Heights here are measured from the underside of a small drone motor. Its rotating cap joins three things: a magnet ring, 28 mm outside and 26.04 mm inside, whose upper edge is at 18 mm; a hardened 3 mm shaft, with a collar at 16.5 mm and its end at 22.5 mm; and a propeller with a hub 6 mm thick and a 5.1 mm bore, which rests at 23 mm under a 0.8 mm washer and an M4 locknut 5 mm high. It spins at up to 9,000 rpm, with 4.3 N of thrust and 0.09 N·m. Air must get through to the windings below. The yearly number is 2,000.

Magnets, shaft and propeller have to run true to each other. The cap is therefore turned from 7075-T6, with shaft seat, collar face and ring seat cut in one chucking. The spigot and the propeller's seat lie on the other side; they are finished last, with light cuts, while the cap is held in a collet by its pressed-in shaft.

The shaft's bore is 2.98 mm for a press fit on the 3 mm shaft, up to the collar at 16.5 mm. An M2 grub screw at 20.95 mm secures it, and is reached through a vent. The rim outside the vent stands 19.44 mm high, and sets the screw's height: at 20.2 mm, the 2 mm tap would reach down to 19.2 mm and cut into the rim. At 20.95 mm even a tap's 2.8 mm shank, which reaches down to 19.55 mm, clears it. The thread ends at 21.95 mm, just under the corner between cone and hub at 22 mm, and the screw still meets the shaft. A 26 mm register centres the magnet ring, which stops against a rim at 18 mm. The ring has 0.04 mm of play there, and is bonded with retaining compound for 180 °C.

The top is a cone that rises to a 12 mm hub. Six vents of 6.4 mm on a 9.2 mm radius let air through and leave spokes 2.8 mm wide.

The propeller is centred by a 5 mm spigot, 4 mm high, and clamped by the nut. The M4 thread starts at 28.6 mm, below the top of the propeller's hub, and ends at 35.5 mm, just above the locknut at 34.8 mm. A relief of 3 mm diameter lies under the thread.

The model, in OpenSCAD:

```openscad
// Motor bell. The rotor's cap, with a 5 mm spigot and an M4 stud for the propeller.

$fn = 96;

BELL_D = 28;
CAN_BORE = 26;
CAN_TOP = 18;
BELL_FLOOR = 16.5;
BELL_CONE = 22;
BELL_HUB_D = 12;
BELL_TOP = 23;
VENTS = 6;
VENT_D = 6.4;
VENT_R = 9.2;
SPIGOT_D = 5;
SPIGOT_TOP = 27;
STUD_Z = 28.6;
STUD_TOP = 35.5;
SHAFT_SEAT = 2.98;
SEAT_TOP = 23.2;
GRUB_Z = 20.95;  // a tap's 2.8 mm shank clears the rim outside the vent

// Radius and height of the round pieces, to revolve about z.
SHAFT_BORE = [
    [0, SEAT_TOP + 0.8],
    [SHAFT_SEAT / 2, SEAT_TOP],
    [SHAFT_SEAT / 2, BELL_FLOOR + 0.3],
    [SHAFT_SEAT / 2 + 0.3, BELL_FLOOR]
];
BELL_UNDERSIDE = [
    [CAN_BORE / 2 - 0.3, BELL_FLOOR],
    [CAN_BORE / 2, BELL_FLOOR + 0.3],
    [CAN_BORE / 2, CAN_TOP],
    [BELL_D / 2, CAN_TOP]
];
BELL_UPPER_SIDE = [
    [BELL_D / 2, CAN_TOP + 0.8],
    [BELL_HUB_D / 2, BELL_CONE],
    [BELL_HUB_D / 2, BELL_TOP],
    [SPIGOT_D / 2, BELL_TOP],
    [SPIGOT_D / 2, SPIGOT_TOP],
    [1.5, SPIGOT_TOP],  // relief of the thread
    [1.5, STUD_Z],
    [2, STUD_Z],
    [2, STUD_TOP - 0.5],
    [1.5, STUD_TOP],
    [0, STUD_TOP]
];

module bell() {
    difference() {
        rotate_extrude()
            polygon(concat(SHAFT_BORE, BELL_UNDERSIDE, BELL_UPPER_SIDE));

        for (k = [0 : VENTS - 1])
            rotate([0, 0, 360 * k / VENTS])
                translate([VENT_R, 0, 0])
                    cylinder(d = VENT_D, h = BELL_TOP + 1);

        // M2 grub screw
        translate([0, 0, GRUB_Z])
            rotate([0, 90, 0])
                cylinder(r = 1, h = VENT_R);
    }
}

bell();
```
